- One of the crossed arms of a low scissor lift that raises a pallet truck's fork cover by 60 mm.
- Three parallel pins lie on one line, measured from the foot pin: 0, 60 and 120 mm.
- Foot pin: 16 mm, fixed in the frame. The arm swings on it from 18.5° to 55° above level.
- Middle and upper pins: they tie this arm to its twin and turn with it. Their seats are 16.03 mm, with a shoulder against the arm's inner face.
- Room: the tray floor is 17 mm below the foot pin's axis, and the cover 17 mm above the upper pin's axis. The next arm starts 11.4 mm from the shoulder, with a washer of about 1.2 mm between.
- Loads if the cover jams, at 18.5°: 9 kN along the fork and 1.5 kN upward at the foot; 1.5 kN downward at the upper pin.
- Dusty, no regular greasing at the foot. 1600 a year.

Only the foot turns on its pin, so only that eye gets a bush. It is bored 18 mm for a dry composite bush 16 x 18 x 10. The other two eyes are 16 mm and press onto the pins, which makes a stiff frame of the two arms.

The arm is a plain slot shape, 30 mm wide with round ends. Its 15 mm radius leaves 2 mm to the tray floor and to the cover at every angle. The thickness is 10 mm, the length of the bush.

The weakest place is the middle eye. There 1.5 kN × cos 18.5° × 60 mm is 85 N m, or 67 MPa on 1272 mm³. The 9 kN thrust over 140 mm² adds 64. S355 plate carries 131 MPa well.

I cut the outline by laser, then drill and ream all three eyes in one jig, since their spacing decides whether the scissor runs freely. Small lead-in chamfers help the pressing. The arms are tumbled and zinc plated.

The model, in build123d:

```python
"""Inner arm. The origin lies in the middle eye, halfway through the plate; the foot eye is at x = -60, and the chamfered face (z = 5) is the inner one, toward the pins' shoulders."""

from build123d import *

X, Y, Z = Vector(1, 0, 0), Vector(0, 1, 0), Vector(0, 0, 1)
LOW = (Align.CENTER, Align.CENTER, Align.MIN)
ARM_L = 120
ARM_W = 30
ARM_T = 10
PIN_D = 16
BUSH_D = 18


def aim(point, way, across=None):
    """The place at point whose z axis runs along way."""
    return Plane(point, x_dir=across or (Y if abs(way.X) > 0.99 else (X - way * way.X)), z_dir=way).location


def holes(points, way, d, depth, lead=0):
    with Locations(*[aim(p, way) for p in points]):
        Cylinder(d / 2, depth, align=LOW, mode=Mode.SUBTRACT)
        if lead:
            Cone(d / 2 + lead, d / 2, lead, align=LOW, mode=Mode.SUBTRACT)


bores = (BUSH_D, PIN_D, PIN_D)

with BuildPart() as part:
    with BuildSketch():
        SlotCenterToCenter(ARM_L, ARM_W)
    extrude(amount=ARM_T / 2, both=True)
    for k, d in zip((-1, 0, 1), bores):
        holes([(k * ARM_L / 2, 0, ARM_T / 2)], -Z, d, ARM_T, lead=0.5)

result = part.part
```
